- Holds one shoulder reducer and motor of a delta robot, with two bevel gears in oil between them.
- Datum: robot centre; x outward along the motor axis, z up; mm.
- Hangs from a face at z 92: M10 screws from above at (124, 40), (124, −42), (88, −44), (88, 6); 8 mm dowels at (155, 42), (158, −44).
- Motor adapter: face at x 197, spigot 86 × 10; M8 at y ±22, z 68, and one from behind at z −57.
- Reducer axis: level, from (45, 78) to (180, 0). Flange seat 44 from the first point; pilot 95 × 10, eight M5 on 109; body 84 across behind it.
- Gears: 66 across, meeting about (180, 0); a dial gauge must reach their teeth.
- Reference pin: 10 mm, parallel to the reducer, 83 above it.
- Torque 322 N m; 4.3 kN at the arm's stop.
- 600 a year.

The gears need both bores true to one meeting point, so reducer seat and motor face belong in one piece. Their bores are held to a position of 0.05 mm.

The shape is a block under the body, an oval motor wall and a slanted reducer boss. It is sand-cast in A356, which gives the hollow with a single core and little waste. It parts at the level of the axes, with 1.5° of draft, and is machined from five sides.

The core leaves 89 mm behind the reducer seat for its 84 mm body. A 76 mm bore from the motor side clears the motor's 66 mm gear. A pocket 44 mm deep in the top thins the heavy block between its screws.

The M10 threads are 23 mm deep, 2.3 diameters, because they are in cast aluminium. An M24 port in the side lets the gauge reach the teeth and is plugged afterwards. The reference pin's hole is 20 mm deep.

CAD program (CadQuery, mm):

```python
"""Drive housing."""

import math
import cadquery as cq

DRIVE_LAG = 60  # each motor points outward midway between two arms
SHOULDER_R = 90
ARM_ZERO = -31
PITCH = {3: 0.5, 4: 0.7, 5: 0.8, 6: 1, 8: 1.25, 10: 1.5, 12: 1.75}
TAP_DRILL = {3: 2.5, 4: 3.3, 5: 4.2, 6: 5, 8: 6.8, 10: 8.5}
CLEAR = {3: 3.4, 4: 4.5, 5: 5.5, 6: 6.6, 8: 9, 10: 11, 12: 13.5}
SINK = 2.24  # ISO 10642 head, in thread diameters
FINE = 1.5  # pitch of the gauge port's thread
LEAD_IN = 0.5
DRAFT, STOCK = 1.5, 3
PAD_Z = 92
WALL = 9
PIER_IN = 75
PIER_OUT = 190
PIER_W = 126
PIER_EDGE = 10
PAD_SCREWS = ((124, 40), (124, -42), (88, -44), (88, 6))  # M10, from above
PAD_DOWELS = ((155, 42), (158, -44))
DOWEL_D = 8
DOWEL_L = 20
MESH_T = SHOULDER_R * math.tan(math.radians(DRIVE_LAG))  # along the reducer's axis, from (45, 78) to where the gears' axes meet
CHEEK_IN, CHEEK_OUT, CHEEK_R, CHEEK_RISE, CHEEK_DROP = 148, 197, 62, 28, 16
BOSS_D, BOSS_FACE = 120, 44
CHAMBER_D, CHAMBER_DEPTH, REGISTER_BORE = 76, 36, 86
POCKET, POCKET_FLOOR = ((103, -30), (168, -30), (168, 27), (120, 27), (103, -4)), 48  # thins the block
ZERO_PIN_D = 10
ZERO_PIN_SEAT = 20
ZERO_SPOT_D = 14
ZERO_SPOT = 6
ADAPTER_SPIGOT = 10
ADAPTER_SCREW = (22, 68)
ADAPTER_LOW = -57
GAUGE_D, GAUGE_AT, GAUGE_FACE, GAUGE_SPOT_D, GAUGE_TAP, GAUGE_DEPTH = 24, 170, 60, 28, 16, 30  # the plugged port over the oil, through which a dial gauge reaches the teeth
PAD_TAP = 23
ADAPTER_TAP = 16
REDUCER_TAP = 11
REDUCER_PILOT_D = 95
REDUCER_PILOT = 10
REDUCER_PCD = 109
REDUCER_SCREWS = 8
ARM_TOP = 56
ZERO_BLOCK = 10
ZERO_PIN_Z = (ARM_TOP + ZERO_BLOCK + ZERO_PIN_D / 2) / math.cos(math.radians(ARM_ZERO))
TAPER = math.tan(math.radians(DRAFT))
CENTRE = [(0, 0)]


def outline(corners):
    """A face through (x, y) or (x, y, corner radius)."""
    face = cq.Sketch().face(cq.Wire.makePolygon([cq.Vector(c[0], c[1], 0) for c in corners], close=True))
    for x, y, radius in (c for c in corners if len(c) > 2):
        face = face.reset().vertices(cq.selectors.NearestToPointSelector((x, y, 0))).fillet(radius)
    return face.reset()


def turned(corners):
    """A half section of (radius, z), revolved about Z."""
    return cq.Workplane("XZ").placeSketch(outline(corners)).revolve(360, (0, 0, 0), (0, 1, 0))


def drill_depth(size, depth):
    return depth + math.ceil(2.5 * PITCH[size])


SHOULDER = cq.Location((0, 0, 0), (0, 0, 1), DRIVE_LAG) * cq.Location((SHOULDER_R, 0, 0), (1, 0, 0), 90)
REDUCER_SEAT = cq.Plane(SHOULDER * cq.Location((0, 0, BOSS_FACE), (0, 1, 0), 180))
CHEEK = cq.Plane((CHEEK_OUT, 0, 0), (0, 1, 0), (1, 0, 0))
ZERO_SEAT = cq.Plane(SHOULDER * cq.Location((0, ZERO_PIN_Z, BOSS_FACE + ZERO_SPOT), (0, 1, 0), 180))
ADAPTER_HOLES = [(side * ADAPTER_SCREW[0], ADAPTER_SCREW[1]) for side in (-1, 1)]
GAUGE_PORT = cq.Plane((GAUGE_AT, -GAUGE_FACE, 0), (1, 0, 0), (0, -1, 0))
LOW_SCREW = cq.Plane((CHEEK_IN - ADAPTER_LOW * TAPER, 0, ADAPTER_LOW), (0, 1, 0), (-1, 0, 0))


def cheek_plan():
    """The oval motor wall, across Y and up Z; it is widest at the parting."""
    r = CHEEK_R - 1
    return (
        cq.Workplane("YZ")
        .moveTo(r, CHEEK_RISE)
        .threePointArc((0, CHEEK_RISE + r), (-r, CHEEK_RISE))
        .lineTo(-CHEEK_R, 0)
        .lineTo(-r, -CHEEK_DROP)
        .threePointArc((0, -CHEEK_DROP - r), (r, -CHEEK_DROP))
        .lineTo(CHEEK_R, 0)
        .close()
    )


def housing_skin():
    """The outside of a drive housing as cast. It parts level with the shoulder axis."""
    grow, high, deep = PAD_Z * TAPER, PAD_Z + STOCK, CHEEK_R + CHEEK_DROP
    half, out, front = PIER_W / 2 + grow, PIER_OUT + grow, CHEEK_OUT + STOCK + 2
    along, across = math.cos(math.radians(90 - DRIVE_LAG)), math.sin(math.radians(90 - DRIVE_LAG))
    behind = BOSS_FACE + 2  # the block keeps behind the reducer's flange
    block = cq.Workplane("XY").placeSketch(outline([
        (PIER_IN, -half, PIER_EDGE),
        (out, -half, PIER_EDGE + grow),
        (out, half, PIER_EDGE + grow),
        ((behind + across * half) / along, half, PIER_EDGE),
        (PIER_IN, (along * PIER_IN - behind) / across, PIER_EDGE),
    ])).extrude(high, taper=DRAFT)

    side = (
        cq.Workplane("XZ")
        .polyline([
            (CHEEK_IN, 0), (CHEEK_IN + deep * TAPER, -deep), (front - deep * TAPER, -deep),
            (front, 0), (front - high * TAPER, high), (CHEEK_IN, high),
        ])
        .close()
        .extrude(2 * CHEEK_R, both=True)
    )
    cheek = cheek_plan().extrude(front).intersect(side)

    seat, rim = BOSS_FACE - STOCK, BOSS_D / 2 + 1
    boss = turned([
        (0, 0), (BOSS_D / 2, 0), (BOSS_D / 2, 61, 4), (54, 67, 4), (54, 83, 8), (46, 98, 8), (46, MESH_T), (0, MESH_T),
    ]).cut(
        cq.Workplane("YZ")
        .polyline([(-rim, 0), (rim, 0), (rim, seat), (0, seat - rim * TAPER), (-rim, seat)])
        .close()
        .extrude(rim, both=True)
    )

    pocket = (
        cq.Workplane("XY", origin=(0, 0, high))
        .placeSketch(outline([(*corner, 8) for corner in POCKET]))
        .extrude(POCKET_FLOOR - high, taper=2 * DRAFT)
        .edges("<Z")
        .fillet(3)
    )

    beyond = cq.Workplane("YZ", origin=(CHEEK_OUT - WALL, 0, 0)).rect(2 * PIER_OUT, 2 * PIER_OUT).extrude(PIER_OUT)
    return (
        cq.Workplane(obj=boss.val().moved(SHOULDER))
        .cut(beyond)
        .union(block)
        .union(cheek)
        .cut(pocket)
    )


def housing_room():
    """The cored way of the reducer, from print to print."""
    room = turned([(0, 10), (44.5, 10), (44.5, 78, 3), (37, 81, 3), (37, 156, 3), (24, 160, 3), (24, 220), (0, 220)])
    return cq.Workplane(obj=room.val().moved(SHOULDER))


housing = housing_skin().cut(housing_room())

pad = cq.Workplane("XY", origin=(0, 0, PAD_Z))
housing = (
    housing.cut(pad.circle(2 * PIER_OUT).extrude(2 * STOCK))
    .copyWorkplane(pad)
    .pushPoints(PAD_SCREWS).hole(10, PAD_TAP)
    .pushPoints(PAD_SCREWS).hole(TAP_DRILL[10], drill_depth(10, PAD_TAP))
    .pushPoints(PAD_DOWELS).cskHole(DOWEL_D - 0.02, DOWEL_D - 0.02 + 2 * LEAD_IN, 90, DOWEL_L / 2)
    .pushPoints(PAD_DOWELS).hole(DOWEL_D - 0.2, DOWEL_L / 2 + 2)
)

housing = (
    housing.cut(cq.Workplane(CHEEK).circle(2 * CHEEK_R).extrude(3 * STOCK))
    .copyWorkplane(cq.Workplane(CHEEK))
    .pushPoints(CENTRE).cskHole(REGISTER_BORE, REGISTER_BORE + 2, 90, ADAPTER_SPIGOT + 1)
    .pushPoints(CENTRE).hole(CHAMBER_D, CHAMBER_DEPTH)
    .pushPoints(ADAPTER_HOLES).hole(8, ADAPTER_TAP)
    .pushPoints(ADAPTER_HOLES).hole(TAP_DRILL[8], drill_depth(8, ADAPTER_TAP))
)

housing = (
    housing.cut(cq.Workplane(REDUCER_SEAT).circle(BOSS_D).extrude(3 * STOCK))
    .copyWorkplane(cq.Workplane(REDUCER_SEAT))
    .pushPoints(CENTRE).cskHole(REDUCER_PILOT_D, REDUCER_PILOT_D + 2, 90, REDUCER_PILOT + 1)
    .polarArray(REDUCER_PCD / 2, 22.5, 360, REDUCER_SCREWS).hole(5, REDUCER_TAP)
    .polarArray(REDUCER_PCD / 2, 22.5, 360, REDUCER_SCREWS).hole(TAP_DRILL[5], drill_depth(5, REDUCER_TAP))
)

housing = (
    housing.cut(cq.Workplane(GAUGE_PORT).circle(GAUGE_SPOT_D / 2).extrude(WALL))
    .copyWorkplane(cq.Workplane(GAUGE_PORT))
    .pushPoints(CENTRE).hole(GAUGE_D, GAUGE_TAP)
    .pushPoints(CENTRE).hole(GAUGE_D - FINE, GAUGE_DEPTH)
)

housing = (
    housing.cut(cq.Workplane(LOW_SCREW).circle(SINK * 4).extrude(1))
    .copyWorkplane(cq.Workplane(LOW_SCREW))
    .pushPoints(CENTRE).cskHole(CLEAR[8], SINK * 8, 90, CHEEK_OUT - CHEEK_IN)
)

housing = (
    housing.cut(cq.Workplane(ZERO_SEAT).circle(ZERO_SPOT_D / 2).extrude(ZERO_SPOT))
    .copyWorkplane(cq.Workplane(ZERO_SEAT))
    .pushPoints(CENTRE).cskHole(ZERO_PIN_D - 0.02, ZERO_PIN_D - 0.02 + 2 * LEAD_IN, 90, ZERO_PIN_SEAT)
    .pushPoints(CENTRE).hole(ZERO_PIN_D - 0.2, ZERO_PIN_SEAT + 2)
)

result = housing
```
